Two coaxial knobs hang under a microscope stage, and this part carries the turn of the upper one, up to 132 N mm, to a fixed rack of module 0.4, along which it moves the stage 54 mm. It turns in a column with an 8.0 mm bore, 30.2 mm long, whose top face is the datum: the rack lies 0.7 to 3.7 mm above it with its pitch line 4.8 mm from the axis, a clip on another shaft turns 3.5 mm above it, and the upper knob's hub, bored 7.91 mm, sits 30.8 to 44.8 mm below it, with a 25 N wave washer between hub and column. The lower knob starts 61.1 mm below the datum, and its 4 mm shaft runs up through the middle of this part; 2,000 are needed a year, for rooms of 5 to 40 °C.

One piece does three jobs here: pinion, shaft for the upper knob and bearing for the lower knob's shaft. I turn it from free-cutting steel as a tube with a toothed head, hob the teeth and blacken it.

A pitch radius of 4.8 mm at module 0.4 gives 2 x 4.8 / 0.4 = 24 teeth. The head is 3.2 mm high, which leaves 0.3 mm under the clip and meets 2.5 mm of the rack's thickness. At 132 / 4.8 = 27.5 N the teeth see 27.5 / (2.5 x 0.4 x 0.34) = 81 MPa, which is low for steel.

The tube is 7.95 mm outside, so it turns freely in the column and presses into the knob's hub. The tooth roots are 8.6 mm across, so the hob runs out over the tube without marking it. The wave washer draws the head down onto the column's top.

The bore is 4.1 mm and runs to 0.3 mm short of the lower knob, so the inner shaft is supported right up to it.

CAD program (CadQuery, mm):

```python
"""Fore pinion. z points up, and the datum, the column's top face, is at z = -20.2."""

from math import acos, cos, pi, radians, sin, tan
import cadquery as cq

MODULE, DRIVE_TEETH, BACKLASH = 0.4, 24, 0.04
DRIVE_D = MODULE * (DRIVE_TEETH + 2)
BOTTOM, START, END = -81, -20.2, -17


def involute(a):
    return tan(a) - a


def tooth_gap(count, start, end):
    """The space between two involute teeth, centred on +x."""
    pressure, pitch_r = radians(20), MODULE * count / 2
    base, root, tip = pitch_r * cos(pressure), pitch_r - 1.25 * MODULE, MODULE * (count + 2) / 2 + 0.03
    tooth = (MODULE * pi / 2 - BACKLASH) / (2 * pitch_r) + involute(pressure)
    flank = []
    for r in (root, (root + tip) / 2, tip):
        angle = pi / count - tooth + involute(acos(min(base / r, 1)))
        flank.append((r * cos(angle), r * sin(angle)))
    a, b = [[(x, s * y) for x, y in flank] for s in (-1, 1)]
    return (
        cq.Workplane("XY", origin=(0, 0, start))
        .moveTo(*a[0])
        .threePointArc(a[1], a[2])
        .lineTo(tip + 0.3, 0)
        .lineTo(*b[2])
        .threePointArc(b[1], b[0])
        .close()
        .extrude(end - start)
    )


blank = (
    cq.Workplane("XY", origin=(0, 0, BOTTOM))
    .circle(7.95 / 2)
    .extrude(START - BOTTOM)
    .faces(">Z")
    .workplane()
    .circle(DRIVE_D / 2)
    .extrude(END - START)
    .faces(">Z")
    .workplane()
    .hole(4.1)
)

gap = tooth_gap(DRIVE_TEETH, START, END).val()
gaps = (
    cq.Workplane("XY")
    .polarArray(0, 180 / DRIVE_TEETH, 360, DRIVE_TEETH)
    .eachpoint(lambda loc: gap.moved(loc))
)

result = blank.cut(gaps)
```
